- Side wall of the chamber where a generator set's cooling air turns upward; it also forms the enclosure's corner.
- Datum: the lower outer corner. x runs along the side, y inward, z up. The wall fills x 0 to 1,010 and z 0 to 1,920.
- End wall: meets it on a face at y 100, M8 at x 20, z 90, 670, 1,250 and 1,830.
- Next panel and bulkhead: at x 1,010, M8 at y 20, same heights.
- Floor: M8 at z 0, y 80, x 100, 500 and 900.
- Skid: under the foot from x 810 on, so it takes only the bolt at x 900. The rest of the wall overhangs it.
- Roof: M6 at z 1,920, y 20, x 160, 510 and 860.
- Carries a sound lining 880 × 1,820 × 60 inside.
- Wind of 0.8 kPa, about 1.6 kN in all; rain.
- No bolt may show on the side face.
- 200 a year.

All four joints must lie behind a plain face, so the panel is a tray: 1.5 mm DC01, cut by laser, folded on the brake, powder coated after its corners are welded and ground. At 200 a year that needs no press tool.

The flanges follow the bolts. Top and inner edge turn in by 37, enough for a bolt line at 20. The foot turns in by 100, because its bolts lie 80 behind the face.

At the enclosure's corner the sheet runs on round for 100 and then turns in by another 37. That last flange takes the end wall, so the joint lies on the end and the corner itself is one bent sheet. The same folds stiffen the large face against wind.

Holes are 9 for M8 and 6.6 for M6.

The part in OpenSCAD (millimetres):

```openscad
// Far plenum panel. The modules draw it with y inward; the last line mirrors it, so the finished part's inside lies toward -y.
// Seen from outside, the enclosure's corner is on the right.

$fn = 96;

WALL_H = 1920;
PLENUM_W = 1010;
SKIN = 1.5;  // sheet
SKIN_BEND = 2.5;  // inner bend radius
FLANGE = 37;
FOOT_FLANGE = 100;
CORNER = 100;
BOLT_IN = 20;  // bolt lines behind the outer face
FOOT_BOLT_IN = 80;
SEAM_Z = [90, 670, 1250, 1830];
PLENUM_BOLTS = [100, 500, 900];
PLENUM_ROOF_BOLTS = [160, 510, 860];
CLEAR_6 = 6.6;
CLEAR_8 = 9;
BEND = SKIN_BEND + SKIN;  // outer radius: flanges stop this far short of a corner

function unit(v) = v / norm(v);
function left(v) = [-v.y, v.x];

// Arcs of radius r about the bend centres of a line that turns left by 90 degrees at each corner
function bends(line, r) = [
    for (k = [1 : len(line) - 2])
        let (
            before = unit(line[k] - line[k - 1]),
            after = unit(line[k + 1] - line[k]),
            centre = line[k] + BEND * (after - before)
        )
        for (i = [0 : $fn / 4])
            let (a = i * 360 / $fn)
            centre + r * (before * sin(a) - after * cos(a))
];

// The section of a folded sheet: its metal lies left of the line, and each corner is a bend.
module folded_section(line) {
    last = len(line) - 1;
    inner = bends(line, SKIN_BEND);
    polygon(concat(
        [line[0]],
        bends(line, BEND),
        [line[last], line[last] + SKIN * left(unit(line[last] - line[last - 1]))],
        [for (i = [len(inner) - 1 : -1 : 0]) inner[i]],
        [line[0] + SKIN * left(unit(line[1] - line[0]))]
    ));
}

// Sheet folded about the z axis
module fold_z(line, start, end) {
    translate([0, 0, start])
        linear_extrude(end - start)
            folded_section(line);
}

// Sheet folded about the x axis, with the line in (y, z)
module fold_x(line, start, end) {
    translate([start, 0, 0])
        rotate([90, 0, 90])
            linear_extrude(end - start)
                folded_section(line);
}

// Two folds that share a face make a tray with open corners.
module wall_tray(width, height) {
    fold_z([[0, FLANGE], [0, 0], [width, 0], [width, FLANGE]], BEND, height - BEND);
    fold_x([[FLANGE, height], [0, height], [0, 0], [FOOT_FLANGE, 0]], BEND, width - BEND);
}

// The flange runs on round the canopy's corner, and turns in for the end wall.
module corner_return() {
    fold_z([[FLANGE, CORNER], [0, CORNER], [0, BEND]], BEND, WALL_H - BEND);
}

// Cutter through one sheet, centred on its outer face
module drill(d) {
    cylinder(d = d, h = 4 * SKIN, center = true);
}

module corner_holes() {
    for (z = SEAM_Z)
        translate([BOLT_IN, CORNER, z]) rotate([90, 0, 0]) drill(CLEAR_8);
}

module seam_holes(x, heights) {
    for (z = heights)
        translate([x, BOLT_IN, z]) rotate([0, 90, 0]) drill(CLEAR_8);
}

module foot_holes(places) {
    for (x = places)
        translate([x, FOOT_BOLT_IN, 0]) drill(CLEAR_8);
}

module eave_holes(places) {
    for (x = places)
        translate([x, BOLT_IN, WALL_H]) drill(CLEAR_6);
}

module plenum_panel() {
    difference() {
        union() {
            wall_tray(PLENUM_W, WALL_H);
            corner_return();
        }
        corner_holes();
        seam_holes(PLENUM_W, SEAM_Z);
        foot_holes(PLENUM_BOLTS);
        eave_holes(PLENUM_ROOF_BOLTS);
    }
}

mirror([0, 1, 0]) plenum_panel();
```
